The back of a sealed, tilting camera bar has to close against its front shell and carry heat away from the image sensor.

Datum: the joint plane's centre, with x to the right and y up as seen from the front, and depth measured backward. The tilt axis lies 2.95 mm in front. Behind it the bar must stay within an 11.9 mm radius, and within 90.8 mm of length.

The front shell has M2 threads at (±41, ±7.5), (11.5, 7.5) and (-11.5, -7.5) for 6 mm pan-head screws. A silicone gasket, 1.1 wide and 1.5 thick with its edges rounded to 0.5, follows a line 86.8 x 17.8 overall that passes 2.6 from each screw's centre. It wants 15 to 30 % squeeze. The camera board, 67 x 14.2 with a notch of 4.4 mm radius round each middle screw, fills the first 1 mm of depth, and its sockets reach 3.9. Behind its centre an 8 x 8 x 3 thermal pad should be pressed to 2.3; it carries 0.3 W.

IP67, salt spray, -30 to 85 C; 30,000 a year.

Heat and an even clamp on the gasket both ask for metal. Zinc die casting gives the groove and screw holes without machining, and paint protects the outside. Straight-sided, groove and holes would drag on the die, which needs about 1 degree of draft a side, so both have 1.5. The holes widen from 2.4 mm at the joint to 2.54 under the screw heads, which takes nothing from the thin wall between hole and groove. The casting is gated on the outside of one end, so no stub stands on the sealing rim.

The section continues the bar's twelve sides, 22 mm across flats, with a 1.6 mm wall at the back. The groove is 1.5 wide at its mouth, 1.44 at its floor and 1.15 deep. With the rims in contact, the gasket loses 0.35 of 1.5 mm, or 23 %, and fills about 85 % of the groove. The walls beside the groove are thin: about 0.7 mm outside it at the ends, 0.65 mm inside it all round and toward the screw holes, and 0.6 mm between its floor and the long side facets. They are a filling risk in the die.

Six screw pockets sink the heads and leave a 2.6 mm flange, so 3.4 mm of each screw enters the shell. The heads' outer edges still stand about 0.5 mm proud of the side facets, but within the 11.9 mm radius. A pedestal rises to 3.3 mm from the joint and presses the pad to 2.3. The cover is alike end for end, so it can't go on the wrong way round.

The part in CadQuery (millimetres):

```python
"""Rear cover. The origin lies on the tilt axis, 2.95 mm in front of the joint plane, and z points forward, so depth runs along -z."""

from math import copysign, cos, radians, sin, tan
import cadquery as cq

DRAFT = 1.5
BAR_L, BAR_AF, FACETS = 90, 22, 12
SEAM_Z = -BAR_AF / 2 * tan(radians(180 / FACETS))
CORNER_SCREW_X, MIDDLE_SCREW_X, COVER_SCREW_Y = 41, 11.5, 7.5
MIDDLE_SCREWS = [(side * MIDDLE_SCREW_X, side * COVER_SCREW_Y) for side in (-1, 1)]
COVER_SCREWS = [(i * CORNER_SCREW_X, j * COVER_SCREW_Y) for i in (-1, 1) for j in (-1, 1)] + MIDDLE_SCREWS
COVER_L, COVER_WALL, HEAD_POCKET_D, COVER_FLANGE = 89.7, 1.6, 4.6, 2.6
GASKET_LINE, GASKET_CORNER, GASKET_BYPASS = (86.8, 17.8), 1.9, 2.6  # its centre line, and that line's radius at corners and round the screws
GROOVE_W = 1.5  # at its mouth
GROOVE_DEPTH = 1.15
COVER_LAND = 1.4
THERMAL_PAD, THERMAL_GAP = (8, 8, 3), 2.3  # behind the image sensor
BOARD_T = 1
BAR_SCREW = (2, 6, 4, 1.6)  # ISO 7045
SCREW_PLAY = 0.4


def slope(length, angle=DRAFT):
    return length * tan(radians(angle))


def prism(across_flats, length):
    radius = across_flats / 2 / cos(radians(180 / FACETS))
    angles = [radians((2 * i + 1) * 180 / FACETS) for i in range(FACETS)]
    return (
        cq.Workplane("YZ")
        .polyline([(radius * cos(a), radius * sin(a)) for a in angles])
        .close()
        .extrude(length / 2, both=True)
    )


def rim_plan(inset):
    """The outline so far inside the gasket's centre line, which passes inside all the cover screws."""
    plan = (
        cq.Workplane("XY", origin=(0, 0, SEAM_Z))
        .rect(*(size - 2 * GASKET_CORNER for size in GASKET_LINE))
        .extrude(-1)
        .pushPoints(COVER_SCREWS)
        .circle(GASKET_BYPASS + GASKET_CORNER)
        .cutBlind(-1)
    )
    return plan.faces(">Z").wires().val().offset2D(GASKET_CORNER - inset)[0]


def cover_room():
    """The cover's inside, with the gasket's groove and a pedestal for the thermal pad. It goes on either way round."""
    depth = BAR_AF / 2 + SEAM_Z
    pedestal_z = SEAM_Z - BOARD_T - THERMAL_GAP
    floor_plan = rim_plan(COVER_LAND + slope(depth)).translate(cq.Vector(0, 0, -depth))
    pedestal = (
        cq.Workplane("XY", origin=(0, 0, -BAR_AF / 2))
        .placeSketch(cq.Sketch().rect(THERMAL_PAD[0] + 1, THERMAL_PAD[1] + 1).vertices().fillet(1))
        .extrude(pedestal_z + BAR_AF / 2, taper=3)
    )
    # The groove narrows toward its floor, and the island is what stands inside it
    groove, island = [
        cq.Workplane(obj=cq.Solid.makeLoft([
            rim_plan(side * GROOVE_W / 2),
            rim_plan(side * (GROOVE_W / 2 - slope(GROOVE_DEPTH))).translate(cq.Vector(0, 0, -GROOVE_DEPTH)),
        ], True))
        for side in (-1, 1)
    ]
    return (
        cq.Workplane(obj=cq.Solid.makeLoft([rim_plan(COVER_LAND), floor_plan], True))
        .intersect(prism(BAR_AF - 2 * COVER_WALL, BAR_L))
        .cut(pedestal)
        .union(groove.cut(island))
    )


depth = BAR_AF / 2 + SEAM_Z
end_x = COVER_L / 2 - slope(BAR_AF)
head_pockets = (
    cq.Workplane("XY", origin=(0, 0, -BAR_AF / 2))
    .pushPoints([(x, y + copysign(HEAD_POCKET_D / 2, y)) for x, y in COVER_SCREWS])
    .slot2D(2 * HEAD_POCKET_D + 2 * slope(depth - COVER_FLANGE), HEAD_POCKET_D + 2 * slope(depth - COVER_FLANGE), 90)
    .extrude(depth - COVER_FLANGE, taper=DRAFT)
)
# Narrowest at the joint, where the groove is near
screw_holes = (
    cq.Workplane("XY", origin=(0, 0, -BAR_AF / 2))
    .pushPoints(COVER_SCREWS)
    .circle((BAR_SCREW[0] + SCREW_PLAY) / 2 + slope(depth))
    .extrude(BAR_AF, taper=DRAFT)
)
cover = (
    cq.Workplane("XZ")
    .polyline([
        (-COVER_L / 2, SEAM_Z),
        (COVER_L / 2, SEAM_Z),
        (end_x, SEAM_Z - BAR_AF),
        (-end_x, SEAM_Z - BAR_AF),
    ])
    .close()
    .extrude(BAR_AF, both=True)
    .intersect(prism(BAR_AF, BAR_L))
    .cut(cover_room())
    .cut(head_pockets)
    .cut(screw_holes)
)

result = cover
```
